- Job: fix a servo's horn to a circuit board, so that the servo hanging above it turns itself and a camera about a vertical axis.
- Datum: that axis at the board's flat top face; y forward.
- Board: 2.75 mm holes for M2 at x ±13.75, y −11.8 and 20.2. A 5 mm hole on the axis, through which the servo's retaining screw (head 3.8 mm) is driven from below. A slot starts at y −16.3.
- Horn: a cross 18 mm long both ways, arms 4 and 4.5 mm wide and 1.5 mm thick, hub 7 mm; 1 mm holes at radius 7 mm. Its flat face looks down, at z 3.4.
- Turning above: a gear tower down to z 8.4 that sweeps a radius of 8.8 mm, under a case at z 12.4. Loose 1.2 mm wires hang nearby and must stay off the tower.
- Loads: 0.12 N·m about the axis; 0.018 N·m tipping in use, 0.22 N·m if the camera is blocked at its outer edge.
- 10,000 a year, indoors.

The horn must not turn, and nothing may stand below the board's face. At this volume I mould the part in PA6, in a straight pull.

A nest 1.5 mm high surrounds the cross with 0.15 mm of play. At 0.12 N·m each arm tip presses on it with 0.12 / 0.009 / 4 = 3.3 N. The screws take the tipping: 0.22 / 0.016 = 14 N on one screw with the camera blocked at its outer edge. Four 1.4 mm tapping screws come from below. Their heads are 1.2 mm high, so the underside is hollowed by 1.4 mm, leaving a 2 mm floor. A rim and four corner pads stay solid, to sit on the board and back up the bolts.

The collar, 23.5 mm across with a 1 mm wall, fences off the tower with about 1.9 mm to spare. It stops 0.9 mm under the turning case, and the nest's walls run out to brace it. A 5 mm hole on the axis lets the retaining screw through.

The part in build123d (millimetres):

```python
"""Base."""

from math import radians, tan
from build123d import *

DRAFT, SHUT_OFF = 0.75, 3  # degrees: collar, nest and outer walls; sides of the hollow underneath
LEAD_IN = 0.3
ROOT_R = 0.4
SHAFT_ACCESS_D = 5  # through board and base, for the pan servo's shaft screw and its driver
BASE_AT, PAN_AT = 8.5, 4.3  # ahead of the board's middle
BASE_W, BASE_L, BASE_H, BASE_R, BASE_EDGE = 33, 37, 3.4, 2.5, 0.5
BOLT_HOLES, BOLT_HOLE_D, BOLT_SEAT_D, BOLT_SEAT = (27.5, 32), 2.2, 4, 0.7
COLLAR_D, COLLAR_WALL, COLLAR_TOP = 23.5, 1, 11.5
BASE_RIM, BASE_HOLLOW, BASE_PAD_D = 1.5, 1.4, 5.6
NEST_WALL, NEST_PLAY = 1, 0.15
HUB_D = 7
HORN_T = 1.5
HORN_TIP_D = 4
CROSS_REACH = 7
CLIPPED_W = 4.5
HORN_HOLES = (5, 7, 9, 11, 13)
PAN_SCREWS_AT = HORN_HOLES[1]
HORN_CLEAR_D = 1.6


def rise(run, angle):
    return run * tan(radians(angle))


def rims(part, diameter, axis, at):
    """The round edges of a diameter that lie across an axis at one level."""
    return part.edges().filter_by(GeomType.CIRCLE).filter_by(lambda e: abs(2 * e.radius - diameter) < 0.3).filter_by_position(axis, at - 0.01, at + 0.01)


def cross_outline(grow=0):
    """The cross horn, its two long arms clipped to the length of the short ones."""
    length = 2 * (CROSS_REACH + grow) + HORN_TIP_D
    with BuildSketch() as outline:
        SlotOverall(length, HORN_TIP_D + 2 * grow, rotation=90)
        RectangleRounded(length, CLIPPED_W + 2 * grow, 0.3 + grow)
        Circle(HUB_D / 2 + grow)
    return outline.sketch


middle = (0, BASE_AT - PAN_AT)
with BuildPart() as base:
    with BuildSketch():
        with Locations(middle):
            RectangleRounded(BASE_W, BASE_L, BASE_R)
    extrude(amount=BASE_H, taper=DRAFT)
    fillet(base.edges().group_by(Axis.Z)[-1], BASE_EDGE)
    with BuildSketch():  # room for the screw heads, inside a rim and four pads
        with Locations(middle):
            Rectangle(BASE_W - 2 * BASE_RIM, BASE_L - 2 * BASE_RIM)
            with GridLocations(BASE_W, BASE_L, 2, 2):
                RectangleRounded(2 * BASE_PAD_D, 2 * BASE_PAD_D, BASE_R, mode=Mode.SUBTRACT)
    extrude(amount=BASE_HOLLOW, taper=SHUT_OFF, mode=Mode.SUBTRACT)
    with BuildSketch(Plane.XZ):  # the collar
        outer, inner, lean = COLLAR_D / 2, COLLAR_D / 2 - COLLAR_WALL, rise(COLLAR_TOP - BASE_H, DRAFT)
        Polygon((inner - lean, BASE_H), (outer + lean, BASE_H), (outer, COLLAR_TOP), (inner, COLLAR_TOP), align=None)
    revolve(axis=Axis.Z)
    fillet(rims(base, COLLAR_D, Axis.Z, BASE_H), ROOT_R)
    with BuildSketch(Plane.XY.offset(BASE_H)):  # the nest that keys the cross horn
        Circle(HUB_D / 2 + NEST_PLAY + NEST_WALL)
        Rectangle(COLLAR_D, CLIPPED_W + 2 * (NEST_PLAY + NEST_WALL))
        Rectangle(HORN_TIP_D + 2 * (NEST_PLAY + NEST_WALL), COLLAR_D)
        Circle((COLLAR_D - COLLAR_WALL) / 2, mode=Mode.INTERSECT)
    extrude(amount=HORN_T, taper=DRAFT)
    with BuildSketch(Plane.XY.offset(BASE_H)):
        add(cross_outline(NEST_PLAY))
    extrude(amount=HORN_T, taper=-DRAFT, mode=Mode.SUBTRACT)
    chamfer(base.faces().filter_by_position(Axis.Z, BASE_H + HORN_T - 0.01, BASE_H + HORN_T + 0.01).filter_by(Plane.XY)[0].inner_wires()[0].edges(), LEAD_IN)
    with Locations((0, 0, BASE_H)):
        Hole(SHAFT_ACCESS_D / 2)
        with PolarLocations(PAN_SCREWS_AT, 4):
            Hole(HORN_CLEAR_D / 2)
    with Locations((*middle, BASE_H)), GridLocations(*BOLT_HOLES, 2, 2):
        CounterBoreHole(BOLT_HOLE_D / 2, BOLT_SEAT_D / 2, BOLT_SEAT)

result = base.part
```
